A 1 mm steel door on a laboratory instrument needs a flush finger grip that also carries its magnetic catch, 2,000 a year. The door has a window 30 wide and 20 high; on its inner face two M3 studs stand 40 mm apart, one above the other, on a line 3 mm from the window's centre towards the door's free edge. A disc magnet, 10 x 3 mm, must touch a steel plate 17 mm inside the door's inner face, level with the window's centre and 13 mm from the stud line towards the free edge; opening takes up to 20 N at the fingers, and reagent drips and ethanol wipes are to be expected.

Nothing may stand proud of the door, so the grip is a cup behind the window. Moulded in ABS, it is one open-and-shut shot with 2 degrees of draft; only the magnet's seat and the stud holes, 2.5 mm deep, are straight.

The cup is 46 x 28 outside and 14 deep, with 2 mm walls. Its room reaches 9 mm past the window on the free-edge side, so fingertips hook behind the steel sheet and pull on the door itself rather than on the plastic. The corners round its floor have a 1 mm radius, half the wall. Where the ears meet the cup's outside the model is sharp, and the catch's pull bends them there: these corners need a 0.5 mm radius before the tool is cut.

Two ears, 2.5 mm thick, take the studs. On the cup's back a ring 2.5 mm high locates the magnet for gluing. The magnet stands 0.5 mm above the ring, so it meets the steel plate before any plastic does. The catch then pulls close to the fingers, and little of its force bends the door.

The model, in build123d:

```python
"""Door pull. The origin lies midway between the studs, on the door's inner face; -x points to the door's free edge, y up and z into the instrument."""

from build123d import *

UP = (0, 0, 1)
CUT = Mode.SUBTRACT
CLEAR = {2: 2.4, 2.5: 2.9, 3: 3.4, 4: 4.8}
PULL_DEEP = 14
MAGNET_Y = -13
DRAFT = 2


def rod(d, z0, z1, places=(Pos(),), mode=Mode.ADD):
    with Locations(*[p * Pos(0, 0, (z0 + z1) / 2) for p in places]):
        Cylinder(d / 2, abs(z1 - z0), mode=mode)


def cone(d0, d1, z0, z1, places=(Pos(),), mode=Mode.ADD):
    with Locations(*[p * Pos(0, 0, (z0 + z1) / 2) for p in places]):
        Cone(d0 / 2, d1 / 2, z1 - z0, mode=mode)


def round_room(room, way, wall):
    """Gives a moulding inside corners of half its wall, round the faces of its room that look along way"""
    def is_corner(face, edge):
        beside = next(f for f in room.faces() if f != face and edge in f.edges())
        return not room.part.is_inside(edge @ 0.5 + (face.normal_at(edge @ 0.5) - beside.normal_at(edge @ 0.5)) / 10, 0.03)
    fillet([e for f in room.faces() if f.normal_at().dot(Vector(way)) > 0.9 for e in f.edges() if is_corner(f, e)], wall / 2)


def pull_body(wall):
    with BuildPart() as body:
        with BuildSketch():
            RectangleRounded(46 - 2 * wall, 28 - 2 * wall, 4 - wall)
        extrude(amount=PULL_DEEP - wall, taper=DRAFT)
        if wall:
            round_room(body, UP, wall)
    return body.part


with BuildPart() as pull:
    with BuildSketch():
        SlotOverall(50, 10, rotation=90)
    extrude(amount=2.5, taper=DRAFT)
    add(pull_body(0))
    add(pull_body(2), mode=CUT)
    cone(13.6, 13.4, PULL_DEEP, PULL_DEEP + 2.5, [Pos(MAGNET_Y, 0)])
    rod(10.1, PULL_DEEP, PULL_DEEP + 3, [Pos(MAGNET_Y, 0)], CUT)
    rod(CLEAR[3], 0, 3, [Pos(0, y) for y in (-20, 20)], CUT)

result = pull.part
```
